Technicians pull a rack cord out of its outlet by this grip, which also joins the plug to the cord and must hold 133 N between them. It is formed behind a rigid shroud whose rear face lies 22.5 mm from the plug's mouth, round a 25 x 16 mm collar with 1 mm ridges that ends at 27.5, a PVC filler that also fills four ports of 2.4 x 6 mm through the collar's top and underside, is up to 23.2 mm wide and 8.3 mm above the middle that ends at 53, and a 9.3 mm PVC-jacketed cord. The outlet's face sits 19.5 mm inside the mouth and nothing may stand more than 65 mm out from it or exceed 36 x 27 mm across; an 8 x 15 mm label needs a flat place, the cord must not kink at the exit, and 200,000 green ones are made a year.

Soft green PVC is insert moulded here, because it fuses with both filler and jacket and gives a good hold. It closes round the collar's ridges, but so soft a grip could lift over these. What locks it on the shroud against a pull is the filler in the collar's four ports, with which it fuses: their 58 mm² carry 133 N at 2.3 MPa in shear, under half of what soft PVC bears.

The grip is a block of 29.2 x 21 mm, up to 50.6 mm from the mouth. Top and underside each have a label panel of 9.5 x 17 mm, sunk 0.3 mm to protect the label's edges, and four ribs of 1.1 mm diameter for the fingers.

A round boss steps down to a tail about 16 mm across, which ends at 73.5 mm, or 54 mm out from the outlet. Four staggered rows of quarter slots, 1.6 mm wide, let this short tail bend in steps. The grip's sides and rear face have 1° of draft from a parting at mid-height.

The part in CadQuery (millimetres):

```python
"""C20 overmould."""

from math import radians, tan
import cadquery as cq

DRAFT = 1  # PVC mouldings, from their parting at z = 0
FINE_DRAFT = 0.6  # the shroud's rigid collar
GRIP_EDGE_R = 0.8
CORD_D = 9.3
HELD = 10  # cord behind the tail, gripped by the mould
TAIL_SLOTS, TAIL_PITCH, TAIL_LAST = 4, 3.7, 4.2  # rows, their pitch, last row to the end
TAIL_SLOT_W, TAIL_WEB, TAIL_R = 1.6, 1.4, 1.2
CROWN = 0.4  # round end faces are coned for draft
C20_POLES = {"line": (6.5, -4), "neutral": (-6.5, -4), "earth": (0, 4)}
SHROUD_L = 22.5
COLLAR_W, COLLAR_H, COLLAR_L, COLLAR_R = 25, 16, 5, 2.5
RIDGE, RIDGE_W, RIDGE_T = 1, 18, 1.5  # they key the overmould
COLLAR_END = SHROUD_L + COLLAR_L
C20_GRIP, C20_GRIP_END = (SHROUD_L, 14.6, 10.5, -10.5, 1.6, 1.6), 50.6
LABEL_X, LABEL_L, LABEL_W, LABEL_DEPTH = 29.3, 9.5, 17, 0.3
C20_RIBS, C20_RIB_X, C20_RIB_PITCH, C20_RIB_D = 4, 40, 2.1, 1.1
C20_BOSS_END, C20_BOSS_D = 56, (19, 18)
C20_END, C20_TAIL_D = 73.5, (16, 15.4)
KEY_X, KEY_W, KEY_L = 29.5, 3.2, {"line": 15, "neutral": 15, "earth": 10}
C20_JACKET = 46
C20_INNER = [(COLLAR_END, 11.6, 7.3, -7.3, 2, 2), (32, 11.6, 8.3, -7.3, 3, 2), (38, 10.8, 8.3, -7, 4, 3), (48, 9.4, 6.8, -6.8, 4.5, 4.5),
             (50.5, 6.6, 6.5, -6.5, 6, 6), (53, 6.4, 6.4, -6.4, 6, 6)]
STUMP = 0.2
C20_INNER_GATE = (COLLAR_END + 2.5, C20_INNER[0][1], 0, 2, 1.5, 90)


def both_sides(side):
    """An outline from the corners of its +y side, bottom first."""
    return [*side, *[(-y, z) for y, z in reversed(side)]]


def grip_section(x, half, top, bottom, upper_r, lower_r):
    """A rounded section whose sides lean in from the parting."""
    lean = tan(radians(DRAFT))
    outline = both_sides([(half + bottom * lean, bottom), (half, 0), (half - top * lean, top)])
    section = (
        cq.Sketch()
        .polygon([*outline, outline[0]])
        .vertices(">Y").fillet(upper_r).reset()
        .vertices("<Y").fillet(lower_r).reset()
    )
    return section.moved(cq.Location(cq.Vector(0, 0, x)))


def end_draft(x):
    """The wedge that drafts an end face at x."""
    lean = 15 * tan(radians(DRAFT))
    return (
        cq.Workplane("XZ")
        .polyline([(x, 0), (x - lean, -15), (x + 5, -15), (x + 5, 15), (x - lean, 15)])
        .close()
        .extrude(20, both=True)
    )


def flared_pocket(x, y, z, length, width, height):
    """A rectangular pocket that widens by the draft from its floor at z."""
    grow = 2 * abs(height) * tan(radians(DRAFT))
    return (
        cq.Workplane("XY", origin=(x, y, z))
        .rect(length, width)
        .workplane(offset=height)
        .rect(length + grow, width + grow)
        .loft(ruled=True)
    )


def sleeve(start, end, diameters):
    """A tapered round body with a rounded far end."""
    root, tip = (d / 2 for d in diameters)
    profile = (
        cq.Sketch()
        .polygon([(start, 0), (end + CROWN, 0), (end, tip), (start, root), (start, 0)])
        .vertices(cq.selectors.NearestToPointSelector((end, tip, 0)))
        .fillet(TAIL_R)
        .reset()
    )
    return cq.Workplane("XY").placeSketch(profile).revolve(360, (0, 0, 0), (1, 0, 0))


def tail(start, end, diameters):
    """The bend relief, with quarter slots in staggered rows."""
    root = diameters[0] / 2
    relief = sleeve(start, end, diameters)
    for row in range(TAIL_SLOTS):
        x = end - TAIL_LAST - row * TAIL_PITCH
        y = (-1) ** row * (root + TAIL_WEB) / 2
        slot = flared_pocket(x, y, TAIL_WEB / 2, TAIL_SLOT_W, root, root)
        relief = relief.cut(slot).cut(slot.rotate((0, 0, 0), (1, 0, 0), 180))
    return relief


def rib(diameter, length):
    """A round-ended grip rib along y."""
    return (
        cq.Workplane("XZ", origin=(0, length / 2, 0))
        .circle(diameter / 2)
        .extrude(length)
        .edges("%CIRCLE")
        .fillet(0.4 * diameter)
    )


def stump(x, y, z, width, depth, heading):
    """The room that a trimmed gate takes."""
    return (
        cq.Workplane("XY")
        .box(2 * STUMP, width, depth)
        .rotate((0, 0, 0), (0, 0, 1), heading)
        .translate((x, y, z))
    )


def jacket(start, end):
    return cq.Workplane("YZ", origin=(start, 0, 0)).circle(CORD_D / 2).extrude(end - start)


def collar_block():
    outline = cq.Sketch().rect(COLLAR_W, COLLAR_H).vertices().fillet(COLLAR_R).reset()
    return (
        cq.Workplane("YZ", origin=(SHROUD_L, 0, 0))
        .placeSketch(outline)
        .extrude(COLLAR_L, taper=FINE_DRAFT)
    )


def c20_inner_shape():
    shape = (
        cq.Workplane("YZ")
        .placeSketch(*[grip_section(*row) for row in C20_INNER])
        .loft(ruled=True)
        .cut(end_draft(C20_INNER[-1][0]))
        .union(collar_block())
    )
    for pole, (y, z) in C20_POLES.items():  # pockets opposite each weld, which key the second shot
        shape = shape.cut(flared_pocket(KEY_X + KEY_L[pole] / 2, y, -z / 2, KEY_L[pole], KEY_W, -2 * z))
    return shape


def c20_premoulded():
    """The outside of the first shot and the cord, behind the shroud."""
    ridge = (
        cq.Workplane("XY")
        .box(RIDGE_T, RIDGE_W, COLLAR_H + 2 * RIDGE)
        .translate((COLLAR_END - RIDGE_T / 2, 0, 0))
    )
    return (
        c20_inner_shape()
        .union(ridge)
        .union(jacket(C20_JACKET, C20_END + HELD))
        .union(stump(*C20_INNER_GATE))
    )


def c20_shape():
    """The outside of the C20 end behind its shroud."""
    shape = (
        cq.Workplane("YZ")
        .placeSketch(grip_section(*C20_GRIP))
        .extrude(C20_GRIP_END - SHROUD_L)
        .faces(">X").edges().fillet(GRIP_EDGE_R)
        .cut(end_draft(C20_GRIP_END))
        .union(sleeve(C20_GRIP_END - GRIP_EDGE_R, C20_BOSS_END, C20_BOSS_D))
        .union(tail(C20_GRIP_END, C20_END, C20_TAIL_D))
    )
    bar = rib(C20_RIB_D, LABEL_W)
    for z in C20_GRIP[2:4]:  # the underside is like the top
        label = cq.Workplane("XY").box(LABEL_L, LABEL_W, 2 * LABEL_DEPTH)
        shape = shape.cut(label.translate((LABEL_X, 0, z)))
        for i in range(C20_RIBS):
            x = C20_RIB_X + (i - (C20_RIBS - 1) / 2) * C20_RIB_PITCH
            shape = shape.union(bar.translate((x, 0, z)))
    return shape


result = c20_shape().cut(c20_premoulded())
```
